Behind a robot's elbow a flat 3 mm aluminium plate closes the box that holds a motor and cable plugs, and this seal lies under it against paint mist and wiping water. With heights taken from the elbow axis, the box's machined rim is an eight-sided outline with corners at (±46, 57), (±87, 116), (±68, 206) and (±34, 232) mm, rounded to 10 mm and about 13 mm wide; M4 screws pass at (±43, 64), (±79.5, 117), (±62, 202) and (±31, 225). The plate comes off whenever the plugs are reached, and 300 seals a year are wanted.

Both faces are flat and stiff here, and eight screws press them together evenly. A thin solid rubber sheet is enough, and it survives repeated opening better than foam. I use NBR, 1 mm thick, which also stands grease; the plate settles at about 0.8 mm.

The outline stays 2 mm inside the box's, and so 1.5 mm inside the plate's edge. Rubber keeps its volume: squeezed from 1 to 0.8 mm, the band grows 1.25 mm at each edge and stays under the plate. With an outline level with the plate's edge it would grow about 1.4 mm, and a lip would stand some 0.9 mm outside the box, where it shows and catches when the arm is wiped. About 1.8 mm of rubber is left outside the nearest screw holes. The inner edge lies 12 mm in, which makes a band 10 mm wide. It lies on the rim until it is squeezed, and then bulges a little into the opening, which does no harm.

The eight screws go through 4.5 mm holes in the band itself. They hold the seal in place, and rubber surrounds each one, so water that creeps along a thread is still stopped. It is laser cut from sheet in one piece.

The model, in build123d:

```python
"""Rear gasket."""

from build123d import *

X, Y, Z = Vector(1, 0, 0), Vector(0, 1, 0), Vector(0, 0, 1)
CUT = Mode.SUBTRACT
RUBBER = 1
CLEAR = {3: 3.4, 4: 4.5, 5: 5.5, 6: 6.6, 8: 9, 10: 11, 12: 14}


def across(way, point=(0, 0, 0)):
    """The plane through a point, square to a direction."""
    return Plane(point, x_dir=Y if abs(way.X) > 0.9 else X, z_dir=way)


def outline(points, plane=Plane.XY):
    """A polygon through (u, v) or (u, v, corner radius)."""
    area = sum(a[0] * b[1] - a[1] * b[0] for a, b in zip(points, [*points[1:], points[0]]))
    with BuildSketch(plane) as sketch:
        with BuildLine():
            Polyline(*[p[:2] for p in (points if area > 0 else points[::-1])], close=True)
        make_face()
        for u, v, radius in (p for p in points if len(p) == 3):
            fillet(sketch.vertices().sort_by_distance((u, v, 0))[0], radius)
    return sketch.sketch


def rod(d, start, end, way=Z, centre=(0, 0, 0), mode=Mode.ADD, points=((0, 0),)):
    """Round bars or holes between two heights along an axis."""
    with BuildSketch(across(way, centre).offset(start)) as sketch:
        with Locations(*points):
            Circle(d / 2)
    extrude(sketch.sketch, end - start, dir=way, mode=mode)


def prism(points, way, start, end, mode=Mode.ADD):
    extrude(outline(points, across(way).offset(start)), end - start, dir=way, mode=mode)


BOX_FRONT, BOX_REAR = -130, 60
BOX_SECTIONS = (((46, 38), (74, 106), (74, 204), (36, 240)), ((46, 57), (87, 116), (68, 206), (34, 232)))  # half outlines, front and rear
REAR_HOLES = [(s * x, z) for x, z in ((43, 64), (79.5, 117), (62, 202), (31, 225)) for s in (1, -1)]


def box_section(y, inset=0):
    """The box's faceted outline at y, between its front and rear, moved in by inset; its top and bottom peak slightly at mid-width."""
    t = (y - BOX_FRONT) / (BOX_REAR - BOX_FRONT)
    half = [Vector(*a) + (Vector(*b) - Vector(*a)) * t for a, b in zip(*BOX_SECTIONS)]
    points = [Vector(0, half[0].Y - 1.2), *half, Vector(0, half[-1].Y + 1), *(Vector(-p.X, p.Y) for p in half[::-1])]
    inward = lambda a, b: Vector(a.Y - b.Y, b.X - a.X).normalized()
    moved = []
    for before, p, after in zip(points[-1:] + points, points, points[1:] + points):
        m, n = inward(before, p), inward(p, after)
        q = p + (m + n) * inset / (1 + m.dot(n))
        moved.append((q.X, q.Y, 10) if p.X else (0, q.Y))
    return moved


def rear_outline(inset):
    return [p for p in box_section(BOX_REAR, inset) if len(p) == 3]


with BuildPart() as part:
    prism(rear_outline(2), Z, -RUBBER, 0)  # squeezed to 0.8, the band grows 1.25 at each edge and stays under the plate
    prism(rear_outline(12), Z, -RUBBER, 0, CUT)
    rod(CLEAR[4], -RUBBER, 0, points=REAR_HOLES, mode=CUT)

result = part.part
```
